- Turns a derailleur's chain cage so that the chain stays taut.
- Room: a barrel of 15.5 mm bore round a 9.9 mm bolt. Datum: barrel mouth. A ring fills the mouth to 2.65 mm; the floor starts at 25 mm and is 3.5 mm thick.
- Anchors, both parallel to the axis at radius 6.8: a 1.8 mm hole through the floor at −72°, and a 1.9 mm hole in the cage plate at 178° with the cage at rest. The plate is 1.5 mm thick, its near face 0.15 mm outside the mouth; 2.8 mm are free behind it. The ring is notched for the wire.
- Seen from the floor end, the chain turns the cage anticlockwise by up to 155°.
- Torque: at least 140 N mm at rest, at most 750 N mm at full swing.
- During assembly the plate is wound while held 2.1 mm off its seat; both ends must stay hooked.
- Greased. 200,000 a year.

A soft spring with many turns keeps the torque from climbing too steeply. I use 1.7 mm hard-drawn wire, with 10.6 turns at 13 mm mean diameter when it sits at rest. The rate is 206,000 × 1.7⁴/(64 × 13 × 10.6) = 195 N mm per radian. Wound 45° at rest, it gives 153 N mm; 155° further on it gives 680 N mm.

The spring is coiled 45° short of its shape at rest, and the program draws it so: free, it has 10.475 turns at 13.16 mm mean diameter. Coiled with the full 10.6 turns at 13 mm, its legs would line up with their holes unwound, and it would give no torque at rest, where 140 N mm is needed. With one leg in the floor, the other stands free at 133° and is wound to the plate's hole at 178°. A pitch of 1.82 mm keeps the length the same free as at rest.

The stress is then 32 × 680/(π × 1.7³) = 1,410 MPa. That is high for this wire, so the cage needs a firm end stop.

The coil is left-handed, so the chain winds it tighter. Its inside shrinks from 11.3 mm at rest to about 10.8 mm and stays clear of the bolt. Outside, 0.4 mm remains to the barrel at rest, but only 0.1 mm at the legs. Free, the legs have just 0.02 mm, but the coil can shift 0.3 mm sideways to let them in. The plate's leg has 0.1 mm of play to each side in its hole, so it may rub on the greased bore.

Each end turns into an axial leg. One reaches 3.6 mm past the plate's near face, the other 3.2 mm into the floor, so both hold with the plate lifted 2.1 mm. The wire is bent, then stress relieved.

The part in FreeCAD (millimetres):

```python
"""Cage spring. 150 N mm on the stop, 680 N mm and 1410 MPa at full swing: 5.5 to 10 N in the chain.

Drawn free; at rest it is wound 45 degrees, to 10.6 turns at 13 mean diameter.
Z = 0 is the middle of the wire where the coil starts, 3.55 inside the barrel mouth; Z runs toward the floor.
With the far leg in the floor, X points to 116 degrees, and to 161 once the spring is wound to rest.
"""

from math import cos, radians, sin
import FreeCAD as App
import Part
from FreeCAD import Vector

COIL_WIRE, COIL_R, COIL_TURNS, COIL_PITCH = 1.7, 6.58, 10.475, 1.8215  # free; the pitch keeps the length it has at rest
LEG_R = 2
LEG_L = (5.3, 3.6)


def polar(r, angle):
    return r * cos(radians(angle)), r * sin(radians(angle))


def leg(end, angle, way, length):
    """Straight and bend, from the tip of the leg to the end of the coil."""
    knee = end + Vector(*polar(LEG_R, angle), way * LEG_R)
    middle = end + Vector(*polar(LEG_R * sin(radians(45)), angle), way * LEG_R * (1 - cos(radians(45))))
    tip = knee + Vector(0, 0, way * length)
    return [Part.LineSegment(tip, knee).toShape(), Part.Arc(knee, middle, end).toShape()]


def cage_spring_path():
    """Left-handed, so that the chain winds it tighter, with an axial leg at each end."""
    turns = Part.makeLongHelix(COIL_PITCH, COIL_TURNS * COIL_PITCH, COIL_R, 0, True).Edges
    coil_start = Vector(COIL_R, 0, 0)
    coil_end = Vector(*polar(COIL_R, -360 * COIL_TURNS), COIL_TURNS * COIL_PITCH)
    near = leg(coil_start, 90, -1, LEG_L[0])
    far = leg(coil_end, -90 - 360 * COIL_TURNS, 1, LEG_L[1])
    # from the tip of the far leg to the tip of the near one
    return Part.Wire(far + turns[::-1] + near[::-1]), far[0].Vertexes[0].Point


path, tip = cage_spring_path()
profile = Part.Wire(Part.Circle(tip, Vector(0, 0, 1), COIL_WIRE / 2).toShape())
result = path.makePipeShell([profile], True, False, 0)
Part.show(result)
```
